A 9 g pouch cell lies in a sleeve in a portable desk device and must not rattle or knock its ends when the device is handled, yet a depot has to slide it out and fit a new one. Each end of the cell is 7 x 20 mm with corners rounded to 1.5, and 1.8 mm is left between it and the flat stop that faces it. Both ends are cushioned, so 300 devices a year take 600 pieces.

A pouch cell should be held softly and never glued into the case. The cushion is foam, 2 thick, squeezed by 0.2 into the 1.8 gap: enough to stop a rattle, with little force along the cell.

Its adhesive side goes on the cell, so cell and cushions slide out together. At 6 x 14 it stays 0.5 inside the cell's thickness and clear of the rounded corners, so no edge of foam drags on the sleeve.

One plain rectangle serves both ends. It is laser-cut from sheet.

The part in build123d (millimetres):

```python
"""Cell pad."""

from build123d import *

WINDOW = 28.4
WINDOW_R = 1.5
DUCT_W = 2
DUCT_PORT_L = 2.4
PANEL_W = 31.5
PANEL_GLASS_L = 33.7
FRAME_TAPE_T = 1
SPEAKER_H = 20
GASKET_L, GASKET_T, GASKET_WEB = 28, 1.5, 1.5
CELL_PAD = (6, 14)
CELL_PAD_T = 2
MIC_GASKET_T = 1
MIC_GASKET_WEB = 1.5
FOAM_R = 0.5


def foam(size, thickness, opening=None, shift=0, opening_r=FOAM_R):
    with BuildPart() as pad:
        with BuildSketch():
            with Locations((0, shift)):
                RectangleRounded(*size, FOAM_R)
            if opening:
                RectangleRounded(*opening, opening_r, mode=Mode.SUBTRACT)
        extrude(amount=thickness)
    return pad.part


MIC_GASKET = (DUCT_PORT_L + 2 * MIC_GASKET_WEB, DUCT_W + 2 * MIC_GASKET_WEB)
FOAM = {
    "panel_tape": dict(size=(PANEL_W, PANEL_GLASS_L), thickness=FRAME_TAPE_T, opening=(WINDOW, WINDOW), shift=(PANEL_W - PANEL_GLASS_L) / 2, opening_r=WINDOW_R),
    "cell_pad": dict(size=CELL_PAD, thickness=CELL_PAD_T),
    "speaker_gasket": dict(size=(GASKET_L, SPEAKER_H), thickness=GASKET_T, opening=(GASKET_L - 2 * GASKET_WEB, SPEAKER_H - 2 * GASKET_WEB)),
    "microphone_gasket": dict(size=MIC_GASKET, thickness=MIC_GASKET_T, opening=(DUCT_PORT_L, DUCT_W)),
}

result = foam(**FOAM['cell_pad'])
```
